- The outer half of a split rim for a crawler's pneumatic tyre. Four per crawler: 800 a year.
- Datum: the wheel's middle plane, where the two halves meet.
- Tyre: 200 x 50 with inner tube. Bead seat 96 mm in diameter; the bead is held at 23 mm from the datum by a flange up to 116 mm across.
- Wheel adapter: 37.7 mm spigot, four M8 screws on a 66 mm circle with 16 mm washers, tightened from outside.
- Tube stem: 7.7 mm, leaving outwards between the screws and the bead seat, midway between two screws.
- Inner half: held by four M5 x 8 weld studs on this half's meeting face, with nuts on the inner side. They stand on a 71 mm circle, the first 19 degrees anticlockwise from the stem, seen from outside. The wheel comes off the adapter inflated, and they alone then keep the rim shut.
- Loads: 353 N on the wheel at a pipe joint, 20 N m of drive at most.
- Sewage, grit, kerbs. Dents are tolerable, cracks are not.

Dents but no cracks points to soft steel sheet, and the shape is a dish round one axis. At 800 a year I spin it from 1.2 mm DC01 over a mandrel, which costs far less than a set of drawing dies. Powder coating keeps the rust off.

The program draws the bare dish. The four studs are welded on before coating, with their threads masked. No wheel may be inflated without them: the tyre would drive the halves apart as the M8 screws came out. For the same reason the air is let out before the studs' nuts are undone.

Spinning likes easy curves. The flat centre turns into the bead seat through a 7 mm heel, and the seat opens into the flange through a 6 mm radius. Nothing undercuts, so the dish slides off the mandrel.

The flat runs out to 82 mm in diameter, just enough for the M8 washers to lie level. At 20 N m each screw carries 20 / 0.033 / 4 = 152 N, which friction under the heads holds. The 38 mm centre hole locates on the adapter's spigot.

The stem's 9 mm hole goes through the heel, leaning 50 degrees from the axis. That is the only metal left between washers and bead, and it points the valve to where a pump can reach.

The part in build123d (millimetres):

```python
"""Rim half."""

import math
from functools import cache
from build123d import *

CLEAR = {2: 2.4, 2.5: 2.9, 3: 3.4, 4: 4.5, 5: 5.5, 6: 6.6, 8: 9}  # ISO 273 medium
RIM_T, RIM_HOLE, RIM_PCD, RIM_FLAT_R, BEAD_R, RIM_R, RIM_W = 1.2, 38, 66, 41, 48, 58, 23
VALVE_HOLE = 9
VALVE_LEAN = 50
X, Y, Z = Vector(1, 0, 0), Vector(0, 1, 0), Vector(0, 0, 1)
WAY = {"x": X, "y": Y, "z": Z}
CUT = Mode.SUBTRACT
DOWN = (Align.CENTER, Align.CENTER, Align.MAX)


def across(axis, at):
    return {"x": Plane.YZ.offset(at), "y": Plane.XZ.offset(-at), "z": Plane.XY.offset(at)}[axis]


def ring(count, diameter, start=0):
    return [polar(diameter / 2, start + 360 * k / count) for k in range(count)]


def polar(r, degrees):
    return r * math.cos(math.radians(degrees)), r * math.sin(math.radians(degrees))


def spots(axis, points, at, out=1):
    """Places on a face, each with its z pointing out of that face."""
    plane = across(axis, at)
    return [Location(Plane(plane.from_local_coords(p), x_dir=plane.x_dir, z_dir=WAY[axis] * out)) for p in points]


def drill(places, d, depth):
    with Locations(*places):
        Cylinder(d / 2, depth, align=DOWN, mode=CUT)


RIM_HEEL, RIM_FLARE = BEAD_R - RIM_FLAT_R, 6


def rim_line(inset):
    """One face of the rim's sheet: the tyre's side at inset 0."""
    with BuildLine(Plane.XZ) as line:
        Line((RIM_HOLE / 2, inset), (RIM_FLAT_R, inset))
        CenterArc((RIM_FLAT_R, RIM_HEEL), RIM_HEEL - inset, -90, 90)
        Line((BEAD_R - inset, RIM_HEEL), (BEAD_R - inset, RIM_W - RIM_FLARE))
        CenterArc((BEAD_R + RIM_FLARE, RIM_W - RIM_FLARE), RIM_FLARE + inset, 180, -90)
        Line((BEAD_R + RIM_FLARE, RIM_W + inset), (RIM_R, RIM_W + inset))
    return line.edges()


VALVE = Pos(RIM_FLAT_R, 0, RIM_HEEL) * Rot(0, -VALVE_LEAN, 0)  # from the heel's centre, z runs out along the stem


def rim_dish():
    ends = [Edge.make_line((r, 0, z), (r, 0, z + RIM_T)) for r, z in ((RIM_HOLE / 2, 0), (RIM_R, RIM_W))]
    revolve(Face(Wire([*rim_line(0), *rim_line(RIM_T), *ends])), Axis.Z)
    drill(spots("z", ring(4, RIM_PCD, 45), RIM_HEEL), CLEAR[8], RIM_HEEL)


@cache
def make_rim_half():
    with BuildPart() as rim:
        rim_dish()
        drill([VALVE], VALVE_HOLE, RIM_HEEL + 1)
    return rim.part


result = make_rim_half()
```
